The gear housing in a robot's elbow is open at the rear, and oil must stay in while a hollow spindle passes out. I need the cover, 3,000 a year.

Datum: the spindle axis and the housing's rear face, outward positive. The housing is an octagon, 210 mm across flats with 28 mm corner radii. Its bore is 184 mm and 5 mm deep, with a recess at the mouth for an O-ring of 184 x 2 mm. Eight M5 threads sit on a 204 mm circle, one at each corner. The spindle is 70 mm in diameter, ends at +14 and turns at up to 60 rpm. A bush with a 66 mm head sits in its end. The shaft seal is 70 x 90 x 10 mm, type A, without a dust lip. Grinding dust settles on the outside.

The cover has to close the oil room, hold the seal round the spindle and stay behind the spindle's end. It is 13 mm thick, milled from 6061 plate, which is dense enough to hold oil, and follows the housing's octagon.

A 183.84 mm spigot, 4 mm high, enters the bore, and the cover's face round it squeezes the O-ring. Its play can shift the seal by 0.08 mm, which a lip follows easily; no gear or bearing depends on it.

The seal is pressed in from inside, into a 90 mm seat 11 mm deep. A 4 mm thick lip remains behind it, with a 74 mm hole that clears the spindle by 2 mm. Grinding dust gets through this gap to the seal, and would wear the only lip of a type A until oil leaks. The designer who specifies the seal is therefore asked for type AS, which has a dust lip, in the same 70 x 90 x 10 mm; the seat is drawn for it. Grease packed between the two lips before the cover goes on keeps the dust lip from running dry. The outer face has a shallow dish, 140 mm across and 2 mm deep.

The screws stand in the corners because their counterbores reach 106.75 mm from the centre, while a flat is only 105 mm out. The heads are sunk 6 mm, so nothing catches the cables.

The part in build123d (millimetres):

```python
"""J4 rear cover."""

import math
from dataclasses import dataclass, replace
from build123d import *

X, Y, Z = Vector(1, 0, 0), Vector(0, 1, 0), Vector(0, 0, 1)
UP = (Align.CENTER, Align.CENTER, Align.MIN)


def frame(at, way=Z, across=None):
    """A place whose Z axis points along way, and whose X axis along across."""
    across = (Y if abs(way.X) > 0.9 else X) if across is None else across
    return Plane(origin=at, x_dir=across - way * across.dot(way), z_dir=way).location


def spot(place, x=0, y=0, z=0):
    return (place * Pos(x, y, z)).position


def heading(place, way):
    return spot(place, *way) - place.position


def polar(radius, degrees):
    return radius * math.cos(math.radians(degrees)), radius * math.sin(math.radians(degrees))


def ring(d, count, first=0, on=Location()):
    return tuple(spot(on, *polar(d / 2, first + 360 * k / count)) for k in range(count))


def oblong(x0, x1, y0, y1, r=0):
    return (x0, y0, r), (x1, y0, r), (x1, y1, r), (x0, y1, r)


@dataclass(frozen=True, eq=False)
class Cut:
    """A machined feature, from at along way. size: a diameter, or (width, height, corner radius), or the outline of a broken edge. cored: the hole that is there before.
    until: the plane at which a broken edge runs out."""

    kind: str
    at: Vector
    way: Vector
    size: object
    depth: float
    cored: float = 0
    until: Plane = None


def sunk(kind, floor, way, size, depth, cored=0):
    """A face, pocket, counterbore or seat, given by its floor."""
    return Cut(kind, Vector(floor) - way * depth, way, size, depth, cored)


def drilled(kind, points, way, d, depth):
    return [Cut(kind, Vector(p), way, d, depth) for p in points]


@dataclass(frozen=True, eq=False)
class Bolts:
    """Like screws: their heads bear at seats, they go in along way and reach their thread after grip. A blind thread runs on past their tips by spare pitches."""

    d: int
    length: int
    grip: float
    way: Vector
    seats: tuple
    norm: str = "ISO4762"
    spare: int = 2

    def holes(self, start=0, end=None):
        return drilled("drill", [p + self.way * start for p in self.seats], self.way, CLEARANCE[self.d], (end or self.grip) - start)

    def sinks(self, depth, d=None):
        return [sunk("sink", p, self.way, d or COUNTERBORE[self.d], depth) for p in self.seats]

    def taps(self, through=0):
        depth = through or math.ceil(self.length - self.grip + self.spare * PITCH[self.d])
        return drilled("tap through" if through else "tap", [p + self.way * self.grip for p in self.seats], self.way, self.d, depth)

    def on(self, place):
        return replace(self, way=heading(place, self.way), seats=tuple(spot(place, *p) for p in self.seats))


PITCH = {3: 0.5, 4: 0.7, 5: 0.8, 6: 1, 8: 1.25, 10: 1.5, 12: 1.75, 16: 2, 20: 2.5}
CLEARANCE = {3: 3.4, 4: 4.5, 5: 5.5, 6: 6.6, 8: 9, 10: 11, 12: 13.5, 16: 18}
COUNTERBORE = {3: 6.5, 4: 7.5, 5: 9.5, 6: 11, 8: 14, 10: 17.5, 12: 20, 16: 30}
LEAD_IN = 0.5
EDGE_BREAK = 0.5  # on the cut edges of castings and plates that a hand meets; small pieces are tumbled
MOUTH_RUN = 0.2  # by so much the chamfer mill's point passes the wall of a spot face
COVER_SLIP = 0.16  # play of a wide cover's spigot, which centres no gear or bearing
CHANNEL = (2.5, 1.55)  # width and depth of a milled O-ring groove
DRUM_REAR = 112
DRUM_FRONT = 268
DRUM_ROWS = ((DRUM_REAR - 8, 105, 28), (206, 105, 28), (DRUM_FRONT + 7, 75, 60))  # y, half width across flats, corner radius
J4_REAR_SEAL = (70, 90, 10)  # DIN 3760, type AS: its dust lip keeps grinding dust from the oil lip
J4_COVER_T, J4_COVER_PILOT, J4_COVER_SPIGOT, J4_COVER_DISH = 13, 184, 4, (140, 2)
J4_COVER_BOLTS = Bolts(5, 16, 7, -Z, ring(204, 8, 22.5, Pos(0, 0, 7)))


def outline(points):
    """A face inside points (x, y) or (x, y, corner radius)."""
    corners, path = [Vector(p[0], p[1]) for p in points], []
    for k, (here, p) in enumerate(zip(corners, points)):
        back, on = (corners[k - 1] - here).normalized(), (corners[(k + 1) % len(corners)] - here).normalized()
        r, half = p[2] if len(p) > 2 else 0, math.radians(back.get_angle(on)) / 2
        path.append((here + back * (r / math.tan(half)), here + (back + on).normalized() * (r / math.sin(half) - r), here + on * (r / math.tan(half))) if r else (here,))
    edges = []
    for before, corner in zip(path[-1:] + path, path):
        edges.append(Edge.make_line(before[-1], corner[0]))
        if len(corner) > 1:
            edges.append(Edge.make_three_point_arc(*corner))
    face = Face(Wire(edges))
    return face if face.normal_at().Z > 0 else -face


def inset(points, by):
    """The corners of an anticlockwise outline, moved inward."""
    corners, moved = [Vector(p[0], p[1]) for p in points], []
    for k, (here, p) in enumerate(zip(corners, points)):
        a, b = (here - corners[k - 1]).normalized(), (corners[(k + 1) % len(corners)] - here).normalized()
        to = here + Z.cross(a + b) * (by / (1 + a.dot(b)))
        moved.append((to.X, to.Y, max(p[2] - math.copysign(1, a.cross(b).Z) * by, 0.5) if len(p) > 2 and p[2] else 0))
    return moved


def prism(points, place, depth):
    return Solid.extrude(place * outline(points), heading(place, Z) * depth)


def rod(d, place, length):
    return Solid.make_cylinder(d / 2, length, Plane(place))


def spun(points, place=Location()):
    """A solid of revolution from points (radius, z) or (radius, z, corner radius)."""
    return place * Solid.revolve(Plane.XZ * outline(points), 360, Axis.Z)


def cutter(cut):
    """What a machined feature takes away."""
    place, d, h = frame(cut.at, cut.way), cut.size, cut.depth
    if cut.until:
        return cutter(replace(cut, until=None)).split(cut.until, Keep.BOTTOM)
    if cut.kind in ("face", "pocket"):
        return prism(oblong(-d[0] / 2, d[0] / 2, -d[1] / 2, d[1] / 2, *d[2:]), place, h)
    if cut.kind == "channel":
        if not isinstance(d, tuple):
            return spun(oblong((d - CHANNEL[0]) / 2, (d + CHANNEL[0]) / 2, 0, h), place)
        middle = oblong(-d[0] / 2, d[0] / 2, -d[1] / 2, d[1] / 2, d[2])
        return prism(inset(middle, -CHANNEL[0] / 2), place, h) - prism(inset(middle, CHANNEL[0] / 2), place, h)
    if cut.kind == "lead-in":
        if isinstance(d, tuple):
            mouth = oblong(-d[0] / 2, d[0] / 2, -d[1] / 2, d[1] / 2, d[2])
            return Solid.make_loft([place * Pos(0, 0, z) * outline(inset(mouth, z - LEAD_IN)).outer_wire() for z in (0, h)], ruled=True)
        return spun(((0, 0), (d / 2 + LEAD_IN, 0), (d / 2 + LEAD_IN - h, h), (0, h)), place)
    if cut.kind == "break":
        if isinstance(d, tuple):
            kept = Solid.make_loft([place * Pos(0, 0, z) * outline(inset(d, EDGE_BREAK - z)).outer_wire() for z in (0, h + EDGE_BREAK)], ruled=True)
            return prism(inset(d, EDGE_BREAK - h), place, h + EDGE_BREAK) - kept
        return spun(((d / 2 - EDGE_BREAK, 0), (d / 2 - EDGE_BREAK + h, 0), (d / 2 - EDGE_BREAK + h, h)), place)
    if cut.kind == "mouth":
        return spun(((0, 0), (d / 2 + h, 0), (d / 2 - MOUTH_RUN, h + MOUTH_RUN), (0, h + MOUTH_RUN)), place)
    if cut.kind == "seat":
        return spun(((0, 0), (d / 2 + LEAD_IN, 0), (d / 2, LEAD_IN), (d / 2, h), (0, h)), place)
    if cut.kind in ("tap", "ream"):
        r, deep = ((d - PITCH[d]) / 2, h + 2 * PITCH[d]) if cut.kind == "tap" else (d / 2 - 0.1, h + 1)
        return spun(((0, 0), (d / 2, 0), (d / 2, h), (r, h), (r, deep), (0, deep + r * math.tan(math.radians(20)))), place)
    return rod(d, place, h)


def machine(*groups):
    """Takes each group of machined features off the piece that is being built."""
    for cuts in groups:
        add([cutter(cut) for cut in cuts], mode=Mode.SUBTRACT)


def seat(place, d, depth, cored=0, kind="seat"):
    """A bored seat whose mouth is at place."""
    return [Cut(kind, place.position, heading(place, Z), d, depth, cored)]


def octagon(half, radius, ridge=0):
    """The section of the J4 housing; its top and bottom rise by ridge to the parting line."""
    c = half * math.tan(math.radians(22.5))
    side = [(c, -half, radius), (half, -c, radius), (half, c, radius), (c, half, radius), *([(0, half + ridge, 0)] if ridge else [])]
    return (*side, *((-x, -y, r) for x, y, r in side))


J4_COVER_OUTLINE = octagon(*DRUM_ROWS[0][1:])
J4_COVER_CUTS = (seat(Pos(0, 0, -J4_COVER_SPIGOT), 74, J4_COVER_T + J4_COVER_SPIGOT - 1, kind="sink"), seat(Pos(0, 0, -J4_COVER_SPIGOT), J4_REAR_SEAL[1], 11, 74),
                 seat(frame((0, 0, J4_COVER_T), -Z), *J4_COVER_DISH, kind="sink") + J4_COVER_BOLTS.sinks(6), J4_COVER_BOLTS.holes())

with BuildPart() as cover:
    extrude(outline(J4_COVER_OUTLINE), J4_COVER_T)
    with Locations((0, 0, -J4_COVER_SPIGOT)):
        Cylinder((J4_COVER_PILOT - COVER_SLIP) / 2, J4_COVER_SPIGOT, align=UP)
    machine(*J4_COVER_CUTS)

result = cover.part
```
